The last bending joint of a welding robot needs a housing for a mitre gear pair that turns a drive through 90°. Origin: where the gear axes cross; x toward the tool, y along the bend axis.

- It swings between cheeks 86 mm apart.
- Bend reducer output: face y = −28, 50 mm pilot, six M5 on 24 mm, put in from +y with a 33.5 mm steel ring under their heads. The reducer's fixed body is 62 mm across and reaches y = −32.
- Two gear cartridges, 34 mm noses, seated at y = 41 and x = 41, each with four M3 on 41 mm.
- Twist reducer: face x = 60, 52 mm pilot, four M5 on 80 mm at 55°, 125°, 235°, 305°; flange 80 × 88.
- 5 mm zero pin at x = −40, y = 41; two M4 for a gauge on top at x = 56, y ±9; M10 grease port below.

Bend torque peaks at 50 N m. 500 a year.

Everything here hangs on two bores that cross squarely, inside a closed grease room. A sand casting in A356-T6 with an angled core gives the room, and milling in three set-ups gives the bores.

The body is 62 mm wide, with round bosses out to ±41 mm where parts seat. That leaves 2 mm to each cheek. At the front it widens to a four-sided collar of 81 × 88 mm, which backs the twist reducer's flange.

An 8 mm wall carries the bend torque. Six M5 at 8.8 kN hold 6 × 8.8 × 0.15 × 12 = 95 N m, against 50 N m. A bare head would press on the casting with about 270 MPa, so the steel ring is needed. The 34 mm bore from the +y side admits the ring and screws first, and then the cartridge.

On the reducer's side the recess is 65 mm wide, 1.5 mm clear of its fixed body all round.

The model, in build123d:

```python
"""Bend housing."""

import math
from collections import namedtuple
from functools import cache
from build123d import *

PITCH = {3: 0.5, 4: 0.7, 5: 0.8, 6: 1, 8: 1.25, 10: 1.5, 12: 1.75, 16: 2, 32: 1.5, 50: 3}
TAP_DRILL = {3: 2.5, 4: 3.3, 5: 4.2, 6: 5, 8: 6.8, 10: 8.5, 12: 10.2, 16: 14, 32: 30.5}
CLEAR = {3: 3.4, 4: 4.5, 5: 5.5, 6: 6.6, 8: 9, 10: 11, 12: 13.5, 16: 18}
STOCK = 3
LEAD_IN = 0.5
ZERO_PIN = 5  # a gauge pin drops through a pair of reamed holes when the axis stands at zero
X, Y, Z = Vector(1, 0, 0), Vector(0, 1, 0), Vector(0, 0, 1)
ORIGIN = (0, 0, 0)
CUT = Mode.SUBTRACT


def at(point, out=Z, x=None):
    """A place at point whose z axis points along out."""
    return Location(Plane(point, x or (Y if abs(out.X) > 0.9 else X), out))


def side(y):
    """Sketch plane for (x, z) at y; it looks toward -y."""
    return Plane.XZ.offset(-y)


def rim(points):
    """Edges of a closed outline through (u, v) or (u, v, corner radius)."""
    corners = []
    for before, here, after in zip(points[-1:] + points[:-1], points, points[1:] + points[:1]):
        p = Vector(*here[:2])
        if len(here) == 2:
            corners.append([p])
            continue
        u, v = (Vector(*before[:2]) - p).normalized(), (Vector(*after[:2]) - p).normalized()
        half, r = math.acos(u.dot(v)) / 2, here[2]
        corners.append([p + u * (r / math.tan(half)), p + (u + v).normalized() * (r / math.sin(half) - r), p + v * (r / math.tan(half))])
    edges = []
    for corner, following in zip(corners, corners[1:] + corners[:1]):
        if len(corner) == 3:
            edges.append(Edge.make_three_point_arc(*corner))
        if (corner[-1] - following[0]).length > 1e-6:
            edges.append(Edge.make_line(corner[-1], following[0]))
    return edges


def outline(points, plane=Plane.XY):
    """A sketch through those points that faces the way of its plane."""
    points = list(points)
    if sum(a[0] * b[1] - a[1] * b[0] for a, b in zip(points, points[1:] + points[:1])) < 0:
        points.reverse()
    return plane * Face(Wire(rim(points)))


def oblong(u0, u1, v0, v1, radius=0):
    return [(u, v, radius) if radius else (u, v) for u, v in ((u0, v0), (u1, v0), (u1, v1), (u0, v1))]


def turned(profile, place=Location()):
    """A profile of (radius, z) revolved about the z axis of place."""
    return place * Solid.revolve(outline(profile, Plane.XZ), 360, Axis.Z)


def rod(d, z0, z1, place=Location(), bore=0):
    return turned(oblong(bore / 2, d / 2, z0, z1), place)


def pad(d, z0, z1, place):
    """A cast boss that lies in the parting; its end is ridged for draft."""
    roof = outline([(-d, z0), (d, z0), (d, z1 - d / 80), (0, z1 + d / 80), (-d, z1 - d / 80)], Plane.YZ.offset(-d))
    return place * (rod(d, z0, z1 + d) & Solid.extrude(roof, X * 2 * d))


def prism(points, z0, z1, place=Location()):
    return place * Solid.extrude(outline(points, Plane.XY.offset(z0)), Z * (z1 - z0))


def circle(centre, out, pcd, angles, start=0):
    """Points on a pitch circle: a count, or the angles themselves."""
    angles = [start + 360 * k / angles for k in range(angles)] if isinstance(angles, int) else angles
    return [(at(centre, out) * Rot(0, 0, a) * Pos(pcd / 2, 0, 0)).position for a in angles]


Cut = namedtuple("Cut", "kind size depth out spots through", defaults=(False,))


def drilled(d, depth, out, spots):
    return Cut("drill", d, depth, out, spots, True)


def tapped(m, depth, out, spots, through=False):
    return Cut("tap", m, depth, out, spots, through)


def reamed(d, depth, out, spots, through=False):
    return Cut("ream", d, depth, out, spots, through)


def bored(d, depth, out, *spots):
    return Cut("bore", d, depth, out, spots)


def faced(size, stock, out, *spots):
    """size: a diameter, or (length, width)."""
    return Cut("face", size, stock, out, spots)


def drill_of(cut):
    """Diameter and full depth of the drill that goes before a tap or reamer."""
    if cut.kind == "tap":
        return TAP_DRILL[cut.size], cut.depth + 3 * PITCH[cut.size]
    return cut.size - 0.2, cut.depth + 2


FACE_CORNER, DRILL_POINT = 10, 140


def cutter(cut):
    size, deep = cut.size, cut.depth
    if cut.kind == "face":
        return prism(oblong(-size[0] / 2, size[0] / 2, -size[1] / 2, size[1] / 2, FACE_CORNER), 0, deep) if isinstance(size, tuple) else rod(size, 0, deep)
    if cut.kind == "spigot":
        return rod(size[0], 0, deep, bore=size[1])
    r = size / 2
    if cut.kind == "bore":
        return turned([(0, 0), (r + LEAD_IN, 0), (r, -LEAD_IN), (r, -deep), (0, -deep)])
    if cut.kind in ("sink", "back") or cut.through:
        return rod(size, -deep, 0)
    core, full = drill_of(cut)
    return turned([(0, 0), (r, 0), (r, -deep), (core / 2, -deep), (core / 2, -full), (0, -full - core / 2 / math.tan(math.radians(DRILL_POINT / 2)))])


def machine(*cuts):
    """Takes the features off the part that is being built."""
    for kinds in (("face", "spigot"), ("bore", "sink", "back"), ("drill", "tap", "ream")):
        if tools := [at(p, cut.out) * cutter(cut) for cut in cuts if cut.kind in kinds for p in cut.spots]:
            add(tools, mode=CUT)


Wave = namedtuple("Wave", "flange thick body length output face pcd screw angles bolt_pcd bolt bolts")
J5_WAVE = Wave(79, 5, 62, 28, 50, 32, 71, 3, range(15, 360, 30), 24, 5, range(0, 360, 60))
J6_WAVE = Wave(80, 16, 62, 26, 50, 28, 80, 5, (55, 125, 235, 305), 37, 4, (75, 105, 165, 195, 255, 285))
J6_PILOT = 52
NOSE_HIGH = 44
NOSE_CORNERS = (10, 28)
CHEEK_OUT = 55
J5_ZERO_X = -40


def drafted_section(half, high, radius, x, under=None):
    """A rounded box across x that leans in from the parting. under: another radius for its lower corners."""
    top, under = half - high * math.tan(math.radians(2)), under or radius
    return outline([(half, 0), (top, high, radius), (-top, high, radius), (-half, 0), (-top, -high, under), (top, -high, under)], Plane.YZ.offset(x))


BEND_HALF, BEND_SIDE, BEND_HIGH, BEND_BACK, NOSE_START, NOSE_X, NOSE = 31, 41, 43, -50, 52, 60, 81
J5_WAVE_Y = -CHEEK_OUT - J5_WAVE.thick
J5_SEAT_Y = J5_WAVE_Y + J5_WAVE.face
J5_WALL, CARTRIDGE_NOSE, CARTRIDGE_START, CARTRIDGE_PCD = 8, 34, 23, 41
CARTRIDGE_THREADS = [tapped(3, 7, out, circle(out * BEND_SIDE, out, CARTRIDGE_PCD, 4, 45)) for out in (Y, X)]
J6_THREADS = tapped(J6_WAVE.screw, 11, X, circle((NOSE_X, 0, 0), X, J6_WAVE.pcd, J6_WAVE.angles))
BEND_PLUG = tapped(10, 10, -Z, [(-10, 0, -BEND_HIGH)], True)  # greases the mitre gears
GAUGE_THREADS = tapped(4, 6, Z, [((NOSE_START + NOSE_X) / 2, y, NOSE_HIGH) for y in (-9, 9)])  # take the gauge whose pin finds the zero of J6 in the tool flange's rim
BEND_CUTS = [
    faced(124, 5, X, (NOSE_X, 0, 0)), bored(J6_PILOT, NOSE_X - BEND_SIDE, X, (NOSE_X, 0, 0)), bored(CARTRIDGE_NOSE, 24, X, (BEND_SIDE, 0, 0)), CARTRIDGE_THREADS[1], J6_THREADS,
    faced(100, 4, Y, (0, BEND_SIDE, 0)), bored(CARTRIDGE_NOSE, BEND_SIDE - J5_SEAT_Y - J5_WALL, Y, (0, BEND_SIDE, 0)), CARTRIDGE_THREADS[0],
    reamed(ZERO_PIN, 8, Y, [(J5_ZERO_X, BEND_SIDE, 0)]),
    faced(88, 4, -Y, (0, -BEND_SIDE, 0)), bored(J5_WAVE.body + 3, BEND_SIDE + J5_SEAT_Y - 3, -Y, (0, -BEND_SIDE, 0)), bored(J5_WAVE.output, 3, -Y, (0, J5_SEAT_Y - 3, 0)),
    drilled(CLEAR[J5_WAVE.bolt], J5_WALL, -Y, circle((0, J5_SEAT_Y, 0), Y, J5_WAVE.bolt_pcd, J5_WAVE.bolts))]


@cache
def bend_skin():
    over = NOSE_HIGH + 1
    with BuildPart() as collar:
        extrude(outline([(NOSE_START - 1.5, 0), (NOSE_START, -over), (NOSE_X + 2, -over), (NOSE_X + 3.5, 0), (NOSE_X + 2, over), (NOSE_START, over)], side(NOSE)), 2 * NOSE)
        extrude(drafted_section(NOSE / 2, NOSE_HIGH, NOSE_CORNERS[0], 0, NOSE_CORNERS[1]), 2 * NOSE_X, mode=Mode.INTERSECT)
    with BuildPart() as part:
        extrude(outline([(BEND_BACK - 1, 0), (BEND_BACK, -BEND_HIGH - 1, 12), (NOSE_X, -BEND_HIGH - 1), (NOSE_X, BEND_HIGH + 1), (BEND_BACK, BEND_HIGH + 1, 12)], side(40)), 80)
        extrude(drafted_section(BEND_HALF, BEND_HIGH, 9, BEND_BACK - 2, 15), 120, mode=Mode.INTERSECT)
        add(collar.part)
        add([pad(60, 0, BEND_SIDE + 2, at(ORIGIN, Y)), pad(78, 1, BEND_SIDE + 2, at(ORIGIN, -Y)), pad(14, 20, BEND_SIDE + 2, at((J5_ZERO_X, 0, 0), Y))])
    return part.part


@cache
def bend_room():
    core = CARTRIDGE_NOSE / 2 - STOCK
    with BuildPart() as part:
        add(turned([(0, 0), (core - 1, 0), (core - 1, BEND_SIDE + STOCK), (J6_PILOT / 2 - STOCK, BEND_SIDE + STOCK), (J6_PILOT / 2 - STOCK, NOSE_X + 5), (0, NOSE_X + 5)], at(ORIGIN, X, Z)))
        add(rod(2 * core, 0, BEND_SIDE + 4, at(ORIGIN, Y, -X)))
        extrude(outline(oblong(-39, CARTRIDGE_START, -34, 34, 10), side(CARTRIDGE_START)), CARTRIDGE_START - J5_SEAT_Y - J5_WALL - STOCK)
    return part.part


with BuildPart() as part:
    add(bend_skin())
    add(bend_room(), mode=CUT)
    machine(*BEND_CUTS, BEND_PLUG, GAUGE_THREADS)

result = part.part
```
